Air leaves a robot vacuum's fan through a rubber funnel and a field of vents. A muffler in the funnel should soften the fan's noise without choking the flow. Datum: the mouth of the fan's nozzle, z along the flow.

- The funnel is slipped over the nozzle, whose bore is 18.8 × 18.8 mm. Just past it the passage is 21.5 × 21.5 mm.
- From z = 14 on it is a straight channel, 42.8 × 28.8 mm inside, with corners of 2 mm radius.
- The channel ends obliquely at the vents. Its shortest side ends at z = 29.
- The muffler must stay in place by itself, against air that pushes it toward the vents.
- The air is filtered, but warm and at times damp.
- The fan gives at most 2,200 Pa, and every loss here costs suction.
- 500,000 a year.

The best place is the straight channel. Its area of about 1,230 mm² is 3.5 times the 353 mm² of the nozzle's bore, so on average the air arrives at less than a third of its speed and loses less pressure in the foam.

Open-cell foam lets the air through and damps sound in its pores. The block is 8 mm thick, about half of the straight length at the shortest side. More would damp better but take more suction. Both the noise and the pressure loss have to be measured.

In plan it measures 45 × 31 mm, with the channel's 2 mm corners. A steel-rule die holds soft foam only to about ±0.8 mm. A block just 0.6 mm over the channel each way could therefore come out 0.2 mm too small and sit loose: air would slip past its edges and could push it on to the vents. This one is 2.2 mm over, so even the smallest block is still squeezed by 1.4 mm, and the rubber grips it all round without glue.

It is a plain block with square sides, cut from sheet on a steel-rule die, which suits the volume and needs no other tool.

CAD program (build123d, mm):

```python
"""Exhaust foam. Open-cell muffler. Its face toward the fan is z = 0 here, and lies at z = 15 from the nozzle's mouth."""

import math
from build123d import *

DRAFT, RIB_DRAFT = 1.0, 0.6


def pairs(*points):
    """Each place on the right, and its twin on the left."""
    return [(side * x, y) for x, y in points for side in (1, -1)]


def pull(sketch, amount, draft=DRAFT, mode=Mode.ADD):
    """Extrudes a sketch so that it narrows by the draft on its way."""
    solids = []
    for face in sketch.faces():
        way = face.normal_at() * math.copysign(1, amount)
        solid = Solid.extrude(face, way * abs(amount))
        sides = [f for f in solid.faces() if abs(f.normal_at().dot(way)) < 0.5]
        solids.append(solid.draft(sides, Plane(face.center(), z_dir=way), draft) if draft else solid)
    if mode != Mode.PRIVATE:
        add(solids, mode=mode)
    return Part(solids)


def block(x, y, z, draft=RIB_DRAFT, r=0, mode=Mode.ADD, twin=False, at=(Location(),)):
    """A block over the ranges x and y, pulled from z[0] to z[1]. twin: also at -x. at: the places of its copies."""
    middle, size = (sum(x) / 2, sum(y) / 2), (abs(x[1] - x[0]), abs(y[1] - y[0]))
    with BuildSketch(Plane.XY.offset(z[0])) as plan:
        with Locations(*at):
            with Locations(*(pairs(middle) if twin else [middle])):
                RectangleRounded(*size, r) if r else Rectangle(*size)
    return pull(plan.sketch, z[1] - z[0], draft, mode)


def spread(middle, width):
    return middle - width / 2, middle + width / 2


EXHAUST = (46, 32)

with BuildPart() as foam:
    # 2.2 mm over the funnel's channel each way, so that the rubber grips even the smallest block
    block(spread(0, EXHAUST[0] - 1), spread(0, EXHAUST[1] - 1), (0, 8), 0, r=2)

result = foam.part
```
